- Closes one end of a small vehicle's welded chassis, carries the deck's end, and serves as jacking point.
- Datum: its own middle; x runs along it.
- Two steel rails, 40 wide and 30 high, butt against its inner side at x = ±195. Tops are flush under a flat deck.
- The deck's removable edge begins 53 mm beyond the rails' ends. Hangers and cleats at x = ±185 need 13 mm of that.
- From below come M6 screws for a battery tray at x = ±120 and for sensor plates at x = ±168 and ±200. There is no access from above, and no room for loose nuts.
- Load: 1,000 N at the middle, from a heavy rider above or a jack beneath.
- Outdoors, wet.
- 20 a year.

The load is a beam case: 1,000 N in the middle of a 390 mm span gives 98 N m. Rectangular steel tube of 40 x 30 x 2 has a section modulus of about 2,340 mm³ with its rounded corners, so the stress is some 42 MPa, low for S235. The same section as the rails gives flush tops and simple butt welds, and its 40 mm leaves exactly the 13 mm that the hangers need.

I saw it square to 430 mm, so that its ends finish level with the rails' outer sides. The six screws need threads that a 2 mm wall can't give. Each gets a 9 mm hole in the bottom wall for a blind rivet nut, set from outside. The middle stays undrilled, where the jack bears and bending is greatest.

CAD program (FreeCAD, mm):

```python
"""End tube."""

import FreeCAD as App
import Part
from FreeCAD import Vector

TUBE_W, TUBE_H, TUBE_WALL, TUBE_R = 40, 30, 2, 4
RAIL_X = 195
END_TUBE_L = 2 * RAIL_X + TUBE_W
RIVNUT_D = 9
TRAY_X, PAN_X, CORNER_X, CORNER_OUT_X = 120, 55, 168, 200
SIDES = (-1, 1)


def tube_holes(name):
    """Places of the rivet nuts along a tube's bottom wall."""
    return [side * x for x in {"Rail": (), "End tube": (TRAY_X, CORNER_X, CORNER_OUT_X), "Cross tube": (TRAY_X, PAN_X)}[name] for side in SIDES]


def rounded_bar(length, width, height, radius):
    """Bar along X, centred on the origin, with rounded long edges."""
    bar = Part.makeBox(length, width, height, Vector(-length / 2, -width / 2, -height / 2))
    long_edges = [e for e in bar.Edges if e.BoundBox.XLength > length / 2]
    return bar.makeFillet(radius, long_edges)


name = "End tube"
length = END_TUBE_L

outer = rounded_bar(length, TUBE_W, TUBE_H, TUBE_R)
inner = rounded_bar(length, TUBE_W - 2 * TUBE_WALL, TUBE_H - 2 * TUBE_WALL, TUBE_R - TUBE_WALL)
tube = outer.cut(inner)
for x in tube_holes(name):
    tube = tube.cut(Part.makeCylinder(RIVNUT_D / 2, 3 * TUBE_WALL, Vector(x, 0, -TUBE_H / 2 - 1.5 * TUBE_WALL)))

result = tube
Part.show(result)
```
